Design the member that joins a rear motor to the body of a quadcopter. Positions are from the aircraft's centre, x aft and y right.

- The motor axis is at (156, 172), with four M3 screws on a 19 mm circle, at 45° to a line running inward at 60° to x. Leave a 5.7 mm screw head on the axis free.
- M3 standoffs stand at (106.2, 65.7), (88.8, 75.7), (77.4, 56.9) and (86, 17).
- M3 bolts at (66, 15) and (75, 32) also carry a power board above.
- A 3 mm plate with windows of its own is bolted under the shoulder, from 105 mm inward of the motor.
- An insulating tray 20.6 mm wide stands on the centre line and ends at x = 70.7.
- A side cover stands on the same 3 mm plate, toward the waist and level with this member. Its 2 mm wall starts 143.9 mm inward of the motor, with its outer face 15 mm beside the line from the motor; inside it a toe 5.4 mm wide is pegged to the plate at (68.5, 42.4). Keep clear of both.
- The motor gives 29 N upward and 0.42 N m.
- Mass should be low; use is outdoors in dry weather.
- Each aircraft has one on the right and one in the mirrored place on the left, 40,000 a year in all.

The first bolts that hold this cantilever are 117 mm from the motor, so that is the section to size. I use 7075-T6 sheet, 6 mm thick, milled and anodised.

The shank is 17 mm wide and grows to 30 mm at the shoulder. The plate underneath shares the bending there, so windows right through can save mass. At the first bolts, window and holes leave 11.4 mm of width, so the stress is 29 × 117 / (11.4 × 6² / 6) = 50 MPa, even without the plate's help.

The root is notched to 10.5 mm from the centre line, which gives the tray 0.2 mm on each side. Behind the tray it closes in to 7 mm.

Nothing differs between the top and bottom faces, so the left arm is the right one turned over.

The model, in FreeCAD:

```python
"""Rear arm."""

import math
import FreeCAD as App
import Part
from FreeCAD import Vector

MOTOR_X, MOTOR_Y, ARM_ANGLE = 156, 172, 60
REAR = 1
ARM_T = 6
M3_HOLE = 3.2
WALL = 1.5
SNUG = 0.1


def along(end, s, w, r=0):
    """A point of the right arm at that end: s inward from the motor, w across toward the waist, r its corner radius."""
    c, n = math.cos(math.radians(ARM_ANGLE)), math.sin(math.radians(ARM_ANGLE))
    return end * (MOTOR_X - s * c - w * n), MOTOR_Y - s * n + w * c, r


def beside(end, w, y, r=0):
    """The point at y of the line that runs w beside that arm's middle."""
    c, n = math.cos(math.radians(ARM_ANGLE)), math.sin(math.radians(ARM_ANGLE))
    return along(end, (MOTOR_Y + w * c - y) / n, w, r)


ARM_HALF, ARM_FLARE, LOBE_R, LOBE_NOTCH = 8.5, 28, 5.3, 6
MOTOR_PCD, MOTOR_OPENING = 19, 8  # four M3 on the standard 19 mm circle
REAR_HALF = 15
REAR_FULL = 109.5
REAR_SEAM = 143.5
TAIL = 90.5
ROOT_GAP, TRAY_GAP = 7, 10.5  # half the gap between two arm roots, and half their notch for the lead tray
REAR_TIP_POSTS = [along(REAR, 117, w)[:2] for w in (-10, 10)]
REAR_SEAM_POST = along(REAR, 139, 10.5)[:2]
TAIL_POST = (86, 17)
REAR_POSTS = [*REAR_TIP_POSTS, REAR_SEAM_POST, TAIL_POST]
POWER_X = 75
POWER_BOLTS = [(POWER_X - 9, 15), (POWER_X, 32)]  # they clamp the rear arms and carry the power board
POWER_PAD = (-10.5, 5.5)
LUG_L = 9
LUG_X = POWER_X + POWER_PAD[0]
TRAY_REAR = LUG_X + LUG_L / 2 + 2 * SNUG + WALL


def corners(points):
    """For each corner (x, y, radius) of an outline: its point, its radius, the ways in and out, and the angle that it turns."""
    at = [Vector(x, y, 0) for x, y, r in points]
    for k, p in enumerate(points):
        come, go = (at[k] - at[k - 1]).normalize(), (at[(k + 1) % len(at)] - at[k]).normalize()
        yield at[k], p[2], come, go, math.atan2(come.cross(go).z, come.dot(go))


def outline(points):
    """The face inside corners (x, y, radius)."""
    bends = []
    for at, r, come, go, turn in corners(points):
        leg = r * math.tan(abs(turn) / 2)
        crown = at + (go - come).normalize() * (r / math.cos(turn / 2) - r) if r else None
        bends.append((at - come * leg, crown, at + go * leg))
    edges = []
    for (a, crown, b), (c, _, _) in zip(bends, bends[1:] + bends[:1]):
        if crown is not None:
            edges.append(Part.Arc(a, crown, b).toShape())
        edges.append(Part.LineSegment(b, c).toShape())
    return Part.Face(Part.Wire(edges))


def plate(face):
    """The face, made as thick as the arm about its middle plane."""
    return face.translated(Vector(0, 0, -ARM_T / 2)).extrude(Vector(0, 0, ARM_T))


def hole(x, y, d):
    return Part.makeCylinder(d / 2, ARM_T, Vector(x, y, -ARM_T / 2))


def oblong(x0, y0, x1, y1):
    return [(x0, y0), (x1, y0), (x1, y1), (x0, y1)]


TAIL_CORNER = (TAIL, MOTOR_Y - (MOTOR_X - TAIL) * math.tan(math.radians(ARM_ANGLE)) - REAR_HALF / math.cos(math.radians(ARM_ANGLE)), 6)


def rounded(points, r):
    return [(p[0], p[1], r) for p in points]


def on_arm(end, points):
    return [along(end, s, w) for s, w in points]


def lobed(lobe_r, notch_r):
    """Four lobes round the motor screws, blended into each other."""
    a = MOTOR_PCD / 2 * math.sqrt(0.5)
    reach = a + math.sqrt((lobe_r + notch_r) ** 2 - a ** 2)  # from the motor's axis to the centre of a notch
    t = lobe_r / (lobe_r + notch_r)
    x, y = a + (reach - a) * t, a - a * t  # where notch and lobe touch
    tip = a + lobe_r * math.sqrt(0.5)
    notch = Part.Arc(Vector(x, -y, 0), Vector(reach - notch_r, 0, 0), Vector(x, y, 0)).toShape()
    lobe = Part.Arc(Vector(x, y, 0), Vector(tip, tip, 0), Vector(y, x, 0)).toShape()
    edges = [e.rotated(Vector(0, 0, 0), Vector(0, 0, 1), 90 * k) for k in range(4) for e in (notch, lobe)]
    return Part.Face(Part.Wire(edges))


def arm(end, root, holes, windows):
    """An arm about its middle plane: the same piece, turned over, serves the left side."""
    a = MOTOR_PCD / 2 * math.sqrt(0.5)
    lean = math.atan2(a + LOBE_R - ARM_HALF, ARM_FLARE - a)
    s, w = a + LOBE_R * math.sin(lean), a + LOBE_R * math.cos(lean)
    shank = [along(end, ARM_FLARE, ARM_HALF, 40), along(end, s, w), along(end, a, a), along(end, a, -a), along(end, s, -w), along(end, ARM_FLARE, -ARM_HALF, 40)]
    motor = Vector(*along(end, 0, 0))
    pad = plate(lobed(LOBE_R, LOBE_NOTCH))
    pad.Placement = App.Placement(motor, App.Rotation(Vector(0, 0, 1), end * ARM_ANGLE)) * pad.Placement
    part = plate(outline([*shank, *root])).fuse(pad)

    screws = [along(end, i, j)[:2] for i in (-a, a) for j in (-a, a)]
    cuts = [hole(motor.x, motor.y, MOTOR_OPENING)]
    cuts += [hole(x, y, M3_HOLE) for x, y in [*screws, *holes]]
    cuts += [plate(outline(rounded(window, 3))) for window in windows]
    return part.cut(cuts).removeSplitter()


REAR_OUTER = [along(REAR, 87, -ARM_HALF, 30), along(REAR, REAR_FULL, -REAR_HALF, 15), TAIL_CORNER]
REAR_INNER = [along(REAR, REAR_FULL, REAR_HALF, 15), along(REAR, 87, ARM_HALF, 30)]

root = [(TAIL, ROOT_GAP, 3), (TRAY_REAR + 4, ROOT_GAP, 2), (TRAY_REAR + 0.5, TRAY_GAP, 2), (62, TRAY_GAP, 3), (62, 19, 3), beside(REAR, 7, 27, 5), along(REAR, 149, 7, 3), along(REAR, REAR_SEAM, 12, 2)]
windows = [on_arm(REAR, [(106, -5.5), (106, 5.5), (140, 5.5), (154, -1), (154, -7.5), (124, -7.5)]), oblong(71, 14, 81, 26)]

result = arm(REAR, [*REAR_OUTER, *root, along(REAR, REAR_SEAM, REAR_HALF), *REAR_INNER], [*REAR_POSTS, *POWER_BOLTS], windows)
Part.show(result)
```
